The front wheel of a robotic pool cleaner turns on this part, which itself stays still on a stub of the chassis. The stub is 26 mm across at its root and narrows by 1° a side over its length of 35.4 mm; two opposite grooves in its tip, 3.4 mm wide and 7 mm long, reach in to a radius of 11.5 mm, and a disc screwed against the tip closes the end. The wheel's hub lies between 2.8 and 35 mm from the root, and its bore, 32.3 mm at the root, narrows at the same angle. It turns at 33 rpm both ways under as much as 500 N, with sandy pool water as the only lubricant. Yearly need: 60,000.

Sandy water and no grease call for a plastic that slides wet and barely swells, so this is acetal, moulded in a simple two-plate tool. The load is mild: 500 N over 31.4 × 32 mm is 0.5 MPa.

Outside it is 32 mm at the root, which leaves the hub 0.3 mm of play for water and fine grit. Inside it is 0.45 mm larger than the stub and slips on by hand. Bore and outside both follow the stub's 1° taper, so the wall stays an even 2.8 mm and the taper serves as draft.

A flange 39 mm across and 2.4 mm thick keeps the hub off the chassis, with 0.4 mm to spare. Two lugs, 3 mm wide, enter the stub's grooves and stop the bush from turning with the wheel. It ends 0.2 mm short of the tip, so the disc tightens on the stub and not on the bush.

The part in CadQuery (millimetres):

```python
"""Front bush. z is the distance from the robot's middle plane: the stub's root is at 164, its tip at 199.4."""

import math
import cadquery as cq

DRAFT = 1.0
STUB_D, STUB_END, STUB_BUSH = 26, 199.4, 32
CHEEK = 164


def tan(degrees):
    return math.tan(math.radians(degrees))


def radius(d, z):
    """The radius at z of a round face that is d across at the cheek and narrows by the draft toward the tip."""
    return d / 2 - (z - CHEEK) * tan(DRAFT)


top = STUB_END - 0.2
flange_top = CHEEK + 2.4

bush = (
    cq.Workplane("XZ")
    .polyline([
        (radius(STUB_D + 0.45, CHEEK), CHEEK),
        (radius(STUB_BUSH + 7, CHEEK), CHEEK),
        (radius(STUB_BUSH + 7, flange_top), flange_top),
        (radius(STUB_BUSH, flange_top), flange_top),
        (radius(STUB_BUSH, top), top),
        (radius(STUB_D + 0.45, top), top),
    ])
    .close()
    .revolve(360, (0, 0, 0), (0, 1, 0))
    .faces(">Z")
    .edges(cq.selectors.RadiusNthSelector(-1))
    .chamfer(0.6)
)

# lugs for the stub's grooves
lug_x = STUB_D / 2 - 0.05
lugs = (
    cq.Workplane("XY", origin=(0, 0, top))
    .pushPoints([(lug_x, 0), (-lug_x, 0)])
    .rect(2.1, 3)
    .extrude(STUB_END - 6 - top, taper=DRAFT)
)

result = bush.union(lugs)
```
